- Back wall of a 400 mm centrifugal fan wheel. It joins the blades to the motor's rotor and closes the air passages on that side.
- Datum: the rotor's axis and the upper face of its flange.
- Rotor: flange 140 mm in diameter, with six M5 threads on a 126 mm circle; above it a round body, 106 mm in diameter, which centres the wheel.
- Blades: nine, 40° apart, standing on the disc and ending at a radius of 198 mm. Each follows an arc of 188 mm radius about a point 74 mm from the axis, and trails when the wheel turns clockwise from above. Each has two lugs, 10 x 1.2 mm, where the arc crosses radii of 152 and 186 mm.
- Motion: 1,200 rpm, about 105 W at the shaft. Rotor and wheel are balanced together afterwards.
- Clean air, 5 to 40 °C; runs day and night.
- 2,000 a year.

Everything on this part lies in one plane, so it is a flat laser-cut disc of 1.5 mm aluminium 5052-H32. One cut makes centre hole, screw holes and slots together, which keeps the blades true to the axis.

The centre hole is 106.2 mm, 0.1 mm clear all round the rotor's body. It does the centring, so the six screw holes can be 5.5 mm. Balancing on the rotor removes what error is left.

Eighteen slots take the blades' lugs, which are then staked underneath. The slots are straight, 11.5 x 1.5 mm. A 10 mm lug bent to a 188 mm radius bows by only 10²/(8 x 188) = 0.07 mm, so it fits.

The rim is 400 mm in diameter and covers the blade tips by 2 mm.

Strength doesn't decide the thickness. The rim moves at π x 0.4 x 20 = 25 m/s, for a stress near 2,700 x 25² = 1.7 MPa. The torque is 105/126 = 0.83 N·m, or 2.2 N at each screw.

The model, in FreeCAD:

```python
"""Wheel disc."""

import FreeCAD as App
import Part
from FreeCAD import Vector
from math import acos, cos, degrees, radians, sin, sqrt

WHEEL_D = 400
DISC_T = 1.5
BLADES = 9
BLADE_R1, BLADE_R2, BETA1, BETA2 = 140, 198, 20, 22
LUG_RS = (152, 186)
LUG_SLOT = (11.5, 1.5)
BLADE_R = round((BLADE_R2**2 - BLADE_R1**2) / 2 / (BLADE_R2 * cos(radians(BETA2)) - BLADE_R1 * cos(radians(BETA1))))
BLADE_CENTRE = sqrt(BLADE_R1**2 + BLADE_R**2 - 2 * BLADE_R1 * BLADE_R * cos(radians(BETA1)))
ROTOR_D = 106
ROTOR_SCREW_R = 63
ROTOR_SCREWS = [Vector(ROTOR_SCREW_R * cos(radians(a)), ROTOR_SCREW_R * sin(radians(a)), 0) for a in range(0, 360, 60)]


def blade_angle(r):
    """Angle about a blade's centre of curvature at which it crosses the wheel's radius r."""
    return degrees(acos((BLADE_CENTRE**2 + BLADE_R**2 - r**2) / (2 * BLADE_CENTRE * BLADE_R)))


def move(x):
    return App.Placement(Vector(x, 0, 0), App.Rotation())


def turn(angle):
    return App.Placement(Vector(0, 0, 0), App.Rotation(Vector(0, 0, 1), angle))


def blade_places():
    return [turn(i * 360 / BLADES) * move(-BLADE_CENTRE) for i in range(BLADES)]


def lug_places():
    return [at * turn(blade_angle(r)) * move(BLADE_R) * turn(90) for at in blade_places() for r in LUG_RS]


def lug_slot():
    length, width = LUG_SLOT
    r = width / 2
    x = length / 2 - r
    wire = Part.Wire([
        Part.LineSegment(Vector(-x, -r, 0), Vector(x, -r, 0)).toShape(),
        Part.Arc(Vector(x, -r, 0), Vector(x + r, 0, 0), Vector(x, r, 0)).toShape(),
        Part.LineSegment(Vector(x, r, 0), Vector(-x, r, 0)).toShape(),
        Part.Arc(Vector(-x, r, 0), Vector(-x - r, 0, 0), Vector(-x, -r, 0)).toShape(),
    ])
    return Part.Face(wire).extrude(Vector(0, 0, DISC_T))


slot = lug_slot()
holes = [Part.makeCylinder(ROTOR_D / 2 + 0.1, DISC_T)]
holes += [Part.makeCylinder(2.75, DISC_T, at) for at in ROTOR_SCREWS]
holes += [slot.transformed(at.toMatrix()) for at in lug_places()]

result = Part.makeCylinder(WHEEL_D / 2, DISC_T).cut(holes)
Part.show(result)
```
